When a pool cleaner is lifted out, the water in its dirt tray must run off through the floor. While it works, the pump's suction must find those same openings closed.

- Seen from the tray's underside, each drain is a 4 mm hole with six holes of 6 mm round it, on a radius of 9 mm.
- The floor is 2.8 mm thick; round the middle hole a hub makes it 4.3 mm.
- The pool's floor is 10 mm below.
- It must open under some 30 mm of water and close by itself.
- It is fitted by hand from below, with no other part to hold it.
- Chlorinated or salt water, up to 30 °C.
- 200,000 are needed a year.

Thirty millimetres of water press with only 0.3 kPa, about 0.05 N on the six holes, so the valve has to be very limp. I make it an umbrella in silicone: 29 mm across, 1.2 mm thick in the middle and only 0.6 mm at the rim. Its flat top lies against the tray. Suction pulls it tight, and water from above bends the rim down. Whether 30 mm is enough to open it must be tried.

The holes reach 12 mm out, so the rim overlaps them by 2.5 mm. The valve hangs only 1.2 mm below the tray, well clear of the pool's floor.

A 4 mm stem fills the middle hole. Above the hub it has a barb 5.2 mm across, then a thin tail to pull it through by. When the barb meets the hole from below, about 12 mm of tail stands out above the hub to pull on. With a tail 12 mm shorter that would be only 0.4 mm, and fingers can't grip that. Once fitted, the tail reaches 18 mm above the hub and ends some 15 mm under the filter, so it needn't be cut off. The barb is soft enough to strip out of the mould, so two halves parted on the rim will do.

The model, in CadQuery:

```python
"""Drain flap. An umbrella valve under the tray's floor, which lies at z = 0."""

import cadquery as cq

WALL = 2.8
DRAIN_D = 29
DRAIN_STEM = 4
SCREEN_RISE = 1.5
TAIL = 18  # above the hub: 12 stand out to pull on when the barb meets the hole

r, stem, top = DRAIN_D / 2, DRAIN_STEM / 2, WALL + SCREEN_RISE
flap = (
    cq.Workplane("XZ")
    .polyline([
        (0, -1.2), (3, -1.2), (r, -0.6), (r, 0), (stem, 0), (stem, top),
        (stem + 0.6, top), (stem - 0.8, top + 3), (stem - 0.9, top + TAIL), (0, top + TAIL),
    ])
    .close()
    .revolve(360, (0, 0, 0), (0, 1, 0))
)

result = flap
```
